A mecanum wheel of 101.5 mm radius rolls on twelve free rollers, each set at 45° to the wheel's axle with its own axis 88 mm from it at the nearest point. We need the soft running surface that goes round each roller's aluminium core, which is 14 mm in diameter and 68 mm long and turns between tabs 71 mm apart. One roller at a time may carry 345 N, on indoor floors and wet paving, and the wheel should run round without bumps as the load passes from roller to roller. With four wheels on each of ten robots, that makes 480 a year.

Grip, wear and a firm hold on the core point to polyurethane of 85 Shore A, moulded straight onto the core. The core is smooth, so it is blasted and coated with a bonding primer first; on bare aluminium the tread would work loose. At 480 a year one small mould pays its way. It parts along the roller's axis, where the barrel shape is widest and comes free.

The middle is 27 mm across, since 88 + 13.5 = 101.5 mm. Toward the ends the roller's axis runs farther from the wheel's axle, to 91 mm at 33 mm along, so the tread thins in an arc to 21.3 mm and its outside stays on the wheel's circle. At 66 mm long it touches the floor over about 27° of its 30° share, and the drop between rollers is only hundredths of a millimetre.

It ends 1 mm short of the core at each end, so it does not rub on the tabs. The outer corners are rounded by 1 mm. The wall is 6.5 mm in the middle and 3.65 mm at the ends.

The model, in CadQuery:

```python
"""Roller tread. Polyurethane, 85 Shore A, moulded over the core; its arc follows the wheel's circle."""

import cadquery as cq

ROLLER_D, ROLLER_END_D, ROLLER_L = 27, 21.3, 66
CORE_D = 14

section = (
    cq.Sketch()
    .arc((ROLLER_END_D / 2, -ROLLER_L / 2), (ROLLER_D / 2, 0), (ROLLER_END_D / 2, ROLLER_L / 2))
    .segment((CORE_D / 2, ROLLER_L / 2))
    .segment((CORE_D / 2, -ROLLER_L / 2))
    .close()
    .assemble()
    .vertices(">X")
    .fillet(1)
    .reset()
)

tread = cq.Workplane("XZ").placeSketch(section).revolve(360, (0, 0, 0), (0, 1, 0))

result = tread
```
